Four lead-acid blocks of 46 kg must sit in the middle of a rail cart and be kept from shifting sideways. Each is 485 mm across the cart at its lid, 481 mm at its case, and 170 mm along it; with rubber between them and at both ends the row is 714 mm long. Two crossbars carry everything. They are 50 mm wide, their centres 380 mm either side of the middle, their tops level, and each has M10 tapped holes 110 and 205 mm left and right of the middle. The outer holes also hold end stops that stand on your part; the inner ones take tie rods that clamp the blocks from above. It all goes in from above through a clear opening of 540 x 1,040 mm. We build 60 carts a year.

A floor with two upturned sides does the whole job: S235 sheet, 4 mm, laser cut and bent twice, then painted. The stops close the ends.

The sides are 60 mm high and do two things. They hold the blocks sideways, and they stiffen the floor between the crossbars. A flat 4 mm sheet under 184 kg would sag about 18 mm over the 760 mm span; with the sides it bends by a fraction of a millimetre, at about 21 MPa.

Outside, it is 500 mm wide, so 492 mm within. The cases get 5.5 mm each side, so they stand just clear of the 5 mm bend radius, flat on the floor; the wider lids lie above the sides. It is 840 mm long, which covers both crossbars, and passes through the opening with 20 mm to spare on each side.

Eight 12 mm holes match the crossbars' M10, with 2 mm for a welded frame's errors.

The model, in OpenSCAD:

```openscad
// Battery tray.

$fn = 96;

SIDES = [-1, 1];
TRAY_W = 500;
TRAY_L = 840;
TRAY_H = 60;
TRAY_T = 4;
TRAY_R = 5;
BEARER_Y = 380;
TRAY_BOLT_X = 205;
ROD_X = 110;
BEARER_HOLES = [for (s = SIDES, x = [TRAY_BOLT_X, ROD_X]) s * x];
TRAY_HOLES = [for (x = BEARER_HOLES, s = SIDES) [x, s * BEARER_Y]];
TRAY_HOLE_D = 12;
eps = 0.01;

// Rectangle standing on y = 0, with its two bottom corners rounded.
module round_bottomed(w, h, r) {
    hull() {
        for (s = SIDES)
            translate([s * (w / 2 - r), r])
                circle(r);
        translate([-w / 2, r])
            square([w, h - r]);
    }
}

// Sheet of thickness t folded at right angles into a channel; r is the inside bend radius.
module folded_section(w, h, t, r) {
    difference() {
        round_bottomed(w, h, r + t);
        translate([0, t])
            round_bottomed(w - 2 * t, h - t + eps, r);
    }
}

module tray() {
    difference() {
        rotate([90, 0, 0])
            linear_extrude(height = TRAY_L, center = true)
                folded_section(TRAY_W, TRAY_H, TRAY_T, TRAY_R);
        for (p = TRAY_HOLES)
            translate([p[0], p[1], -eps])
                cylinder(d = TRAY_HOLE_D, h = TRAY_T + 2 * eps);
    }
}

tray();
```
